The lower half of a cable servo's case closes round works that hang from the cover, and keeps out spray at up to 80 °C beside a motorcycle engine that shakes at up to 350 Hz; 40,000 are needed a year. With the output axis at x = y = 0 and the cover's joint at z = 57 mm, it must clear a 24.4 mm motor at (22.6, -8.2) that reaches down to z = 12.7, with a 22 mm board and 1.6 mm wires below it to z = 4.4 and wires up its side, a sensor that reaches 13 mm out from the axis and down to z = 26.5, with wires that run below it to z = 25.4 and turn up at (24.3, 7.8), screw heads under the works' carrier plate down to z = 41.7, and a 26.2 mm wheel at (15.1, 9.8). Four 4 mm thread-forming screws enter by 13 mm at (-15, ±17.3), (39, -19.7) and (37.4, 24.5), a rubber ring seals on the rim, five wires leave toward +x at z = 41.2 through a grommet, and a 10 × 24 mm pad sits on the -y side.

Everything enters from the joint, so I mould the housing in PBT-GF30 with all its rooms drawn one way, at 1° of draft. The walls are mostly 2.3 mm thick at the joint, and 3.6 mm where the wires leave.

A box as deep as the motor would be mostly empty. The main floor lies from z = 39.3 to 41.3, 0.4 mm under the carrier plate's screw heads, and only the motor's and sensor's wells and the wires' trough go deeper. The motor's well leaves 2.1 to 2.6 mm beside the can, enough for a 1.6 mm wire. Three ribs stand 0.25 mm off the can's tail and catch it when the engine shakes it.

The 26.2 mm wheel reaches y = 22.9, so the rear wall steps out to 26.5 there. The seal's rim passes the screw columns on their inner side, which keeps the screw holes out of the sealed room. The grommet's slot is open to the joint, with a keyway for a tongue. Its sides have 2.5° of draft, because core and cavity shut on each other there.

The part in build123d (millimetres):

```python
"""Housing."""

import math
from functools import cache
from build123d import *

def polar(radius, angle, centre=(0, 0)):
    return centre[0] + radius * math.cos(math.radians(angle)), centre[1] + radius * math.sin(math.radians(angle))


def lean(angle):
    return math.tan(math.radians(angle))


def bearing(start, end):
    return math.degrees(math.atan2(end[1] - start[1], end[0] - start[0]))


DRAFT, PIN_DRAFT, SHUT_OFF_DRAFT = 1, 0.5, 2.5
LEAD_IN = 0.3
WALL, FLOOR = 2.3, 2
Z_SENSOR_WELL = 22.5
Z_FLOOR = 39.3
Z_JOINT = 57
X_LEFT, X_RIGHT, Y_SIDE, CORNER_R = -19.8, 44.3, 22.8, 4.8
Y_REAR, REAR_STEP = 26.5, (3, 13)  # the rear wall steps out round the 26.2 mm wheel
RIGHT_BEND_Y = 14.6
MOTOR_AT = polar(24, -20)
BULGE_R, MOTOR_WELL_R, WELL_CHAMFER = 18, 17.1, 5
SENSOR_WELL_R, SENSOR_WELL_L, SENSOR_WELL_EDGE = 16.1, 20, 4
COLUMN_R, COLUMN_INSIDE_R = 5.3, 5
LEFT_SCREW, FRONT_SCREW, REAR_SCREW = (-15, 17.3), (X_RIGHT - COLUMN_R, -19.7), (37.4, 24.5)
CASE_SCREWS = [(LEFT_SCREW[0], -LEFT_SCREW[1]), FRONT_SCREW, REAR_SCREW, LEFT_SCREW]
CASE_PILOT_D = 3.4
RIB_X, RIB_W = 45.6, 18.4  # the wall is thicker where the wires leave
TROUGH_R, Z_TROUGH, TROUGH_NOSE = 8.9, 40.8, 3.5
PAD_W = 10
PAD_H = 24
PAD_Y = -26.3
Z_GROMMET, SLOT_R = 41.2, 3.8  # the slot widens to its mouth, where core and cavity shut on each other
KEYWAY_R = 5.3
KEYWAY_X = (42.9, 44.6)
STEADY_RIBS, STEADY_T, STEADY_PLAY, Z_STEADY = (20, 140, 260), 1.4, 0.25, 23  # stop the motor's tail in a knock
Z_CARRIER = 43.5
MOTOR_D = 24.4
MOTOR_L = 30.8
MOTOR_CAP = 2
TOP = (Align.CENTER, Align.CENTER, Align.MAX)


def round_corners(sketch, corners):
    for x, y, radius in corners:
        if radius:
            fillet(sketch.vertices().sort_by_distance((x, y, 0))[0], radius)


def rounded_polygon(*corners):
    """Corners (x, y, radius), counter-clockwise."""
    with BuildSketch() as outline:
        Polygon(*[corner[:2] for corner in corners], align=None)
        round_corners(outline, corners)
    return outline.sketch


def disc(radius, centre=(0, 0)):
    with BuildSketch() as outline:
        with Locations(centre):
            Circle(radius)
    return outline.sketch


def bar(start, end, width):
    with BuildSketch() as outline:
        with Locations(((start[0] + end[0]) / 2, (start[1] + end[1]) / 2)):
            Rectangle(math.dist(start, end), width, rotation=bearing(start, end))
    return outline.sketch


def grown(outline, amount):
    """An outline of lines and arcs, offset outward by that much."""
    edges = outline.wire().order_edges()
    turning = sum((edge @ 0).cross(edge @ 1).Z for edge in edges)

    def normal(edge, along):
        return (edge % along).cross(Vector(0, 0, math.copysign(1, turning)))

    corners = []
    for before, edge in zip([edges[-1], *edges], edges):
        first, second = normal(before, 1), normal(edge, 0)
        corners.append(edge @ 0 + (first + second) * (amount / (1 + first.dot(second))))
    with BuildSketch() as result:
        with BuildLine():
            for edge, start, end in zip(edges, corners, corners[1:] + corners[:1]):
                if edge.geom_type == GeomType.LINE:
                    Line(start, end)
                else:
                    ThreePointArc(start, edge @ 0.5 + normal(edge, 0.5) * amount, end)
        make_face()
    return result.sketch


def drafted(outline, z0, z1, edge=0, angle=DRAFT):
    """The outline at z0, drawn to z1 with walls that lean in, and its far edge rounded."""
    way = math.copysign(1, z1 - z0)
    with BuildPart() as prism:
        extrude(Pos(0, 0, z0) * outline, abs(z1 - z0), dir=(0, 0, way))
        if angle:
            draft([face for face in prism.faces() if abs(face.normal_at().Z) < 0.5], Plane((0, 0, z0), z_dir=(0, 0, way)), angle)
        if edge:
            fillet(prism.faces().sort_by(Axis.Z, reverse=way < 0)[-1].edges(), edge)
    return prism.part


def post(radius, centre, z_tip, z_root):
    """A round boss or core pin with that radius at its tip."""
    return drafted(disc(radius, centre), z_tip, z_root, angle=-PIN_DRAFT)


def lead_in(diameter, centre, z, way=1, size=LEAD_IN):
    """The chamfer at the mouth of a hole that opens at z, upward or downward."""
    with BuildPart() as cone:
        with Locations(Plane((*centre, z), z_dir=(0, 0, way))):
            Cone(diameter / 2 - size, diameter / 2 + size, 2 * size, align=TOP)
    return cone.part


def turned(*corners):
    """A body of revolution about z from corners (r, z, radius)."""
    with BuildPart() as body:
        revolve(Plane.XZ * rounded_polygon(*corners), Axis.Z)
    return body.part


def channel(radius, z_axis, x0, x1, sides=DRAFT, end=DRAFT):
    """A drafted, round-bottomed U along x that hangs from the case joint."""
    low = radius - lean(sides) * (Z_JOINT - z_axis)
    with BuildPart() as body:
        with BuildSketch(Plane.YZ.offset(x0 - 2)):
            with BuildLine():
                side = Line((-radius, Z_JOINT), (-low, z_axis))
                TangentArc((-low, z_axis), (low, z_axis), tangent=side % 1)
                Polyline((low, z_axis), (radius, Z_JOINT), (-radius, Z_JOINT))
            make_face()
        extrude(amount=x1 - x0 + 4, dir=(1, 0, 0))
        split(bisect_by=Plane((x0, 0, Z_JOINT), z_dir=(1, 0, lean(DRAFT))))
        split(bisect_by=Plane((x1, 0, Z_JOINT), z_dir=(-1, 0, lean(end))))
    return body.part


@cache
def wall_outline():
    with BuildSketch() as outline:
        add(rounded_polygon(
            (X_LEFT, -Y_SIDE, CORNER_R), (MOTOR_AT[0], -Y_SIDE, 0), (MOTOR_AT[0], FRONT_SCREW[1], 0), (X_RIGHT, FRONT_SCREW[1], 0),
            (X_RIGHT, RIGHT_BEND_Y, 15), (*polar(COLUMN_R - 0.3, 0, REAR_SCREW), 0), (REAR_SCREW[0], Y_REAR, 0),
            (REAR_STEP[1], Y_REAR, 15), (REAR_STEP[0], Y_SIDE, 15), (X_LEFT, Y_SIDE, CORNER_R)))
        add(disc(BULGE_R, MOTOR_AT))
        round_corners(outline, [(*polar(BULGE_R, -126, MOTOR_AT), 0.6), (*polar(BULGE_R, -40, MOTOR_AT), 0.6)])
    return outline.sketch


@cache
def case_outline():
    with BuildSketch() as outline:
        add(wall_outline())
        with Locations(FRONT_SCREW, REAR_SCREW):
            Circle(COLUMN_R)
        round_corners(outline, [(*polar(COLUMN_R, -155, FRONT_SCREW), 1), (*polar(COLUMN_R, 160, REAR_SCREW), 1), (*polar(COLUMN_R, -5, REAR_SCREW), 3)])
    return outline.sketch


@cache
def room_outline():
    """The inside of the housing: it passes the screw columns on their inner side, and so does the seal."""
    with BuildSketch() as outline:
        add(grown(wall_outline(), -WALL))
        with Locations(*CASE_SCREWS):
            Circle(COLUMN_INSIDE_R, mode=Mode.SUBTRACT)
        fillet([corner for corner in outline.vertices() if any(math.dist((corner.X, corner.Y), at) < COLUMN_INSIDE_R + 0.01 for at in CASE_SCREWS)], 1.6)
    return outline.sketch


def wells(inset, z_top):
    """The motor well, the sensor well and the cable trough: their outside, or with an inset their inside."""
    radius = MOTOR_WELL_R - inset
    foot = radius - lean(DRAFT) * (Z_FLOOR - WELL_CHAMFER)
    chamfer_size = WELL_CHAMFER - 0.6 * inset
    with BuildSketch() as sensor_well:
        with Locations((SENSOR_WELL_L / 2, 0)):
            SlotCenterToCenter(SENSOR_WELL_L, 2 * (SENSOR_WELL_R - inset))
    with BuildPart() as body:
        add(channel(TROUGH_R - inset, Z_TROUGH, MOTOR_AT[0], X_RIGHT - inset if inset else RIB_X))
        fillet([edge for edge in body.faces().sort_by(Axis.X)[-1].edges() if edge.center().Z < Z_JOINT - 1], TROUGH_NOSE - inset)
        with Locations(MOTOR_AT):
            add(turned((0, inset, 0), (foot - chamfer_size, inset, 4 - inset), (foot, inset + chamfer_size, 4 - inset), (radius, z_top, 0), (0, z_top, 0)))
        add(drafted(sensor_well.sketch, z_top, Z_SENSOR_WELL + inset, SENSOR_WELL_EDGE - inset))
    return body.part


def well_room():
    """The inside of the wells, with three ribs beside the motor's can whose tops lead it in."""
    can = MOTOR_D / 2 + STEADY_PLAY
    foot = can - lean(PIN_DRAFT) * (Z_CARRIER - MOTOR_L + MOTOR_CAP)
    with BuildPart() as ribs:
        for angle in STEADY_RIBS:
            add(drafted(bar(polar(foot, angle, MOTOR_AT), polar(MOTOR_WELL_R, angle, MOTOR_AT), STEADY_T), 0, Z_STEADY, angle=PIN_DRAFT))
        add(lead_in(2 * can, MOTOR_AT, Z_STEADY, size=WALL + 0.5), mode=Mode.SUBTRACT)
    with BuildPart() as room:
        add(wells(WALL, Z_FLOOR + FLOOR + 1))
        add(ribs.part, mode=Mode.SUBTRACT)
    return room.part


def grommet_slot():
    return channel(SLOT_R, Z_GROMMET, X_RIGHT - 2 * WALL, RIB_X + 2, SHUT_OFF_DRAFT, SHUT_OFF_DRAFT)


@cache
def make_housing():
    with BuildPart() as housing:
        add(drafted(case_outline(), Z_JOINT, Z_FLOOR, 0.6))
        add(drafted(bar((X_RIGHT - WALL, 0), (RIB_X, 0), RIB_W), Z_JOINT, Z_FLOOR, 0.6))
        add(wells(0, Z_FLOOR + 1))
        add(drafted(bar((MOTOR_AT[0], PAD_Y), (MOTOR_AT[0], PAD_Y + 4), PAD_W), Z_JOINT, Z_JOINT - PAD_H))  # flat land under the pad
        add(drafted(room_outline(), Z_JOINT, Z_FLOOR + FLOOR, 0.6), mode=Mode.SUBTRACT)
        add(well_room(), mode=Mode.SUBTRACT)
        add(grommet_slot(), mode=Mode.SUBTRACT)
        add(channel(KEYWAY_R, Z_GROMMET, *KEYWAY_X, SHUT_OFF_DRAFT), mode=Mode.SUBTRACT)
        for at in CASE_SCREWS:
            add(post(CASE_PILOT_D / 2 - 0.1, at, Z_FLOOR + FLOOR, Z_JOINT), mode=Mode.SUBTRACT)
            add(lead_in(CASE_PILOT_D, at, Z_JOINT, size=0.4), mode=Mode.SUBTRACT)
    return housing.part


result = make_housing()
```
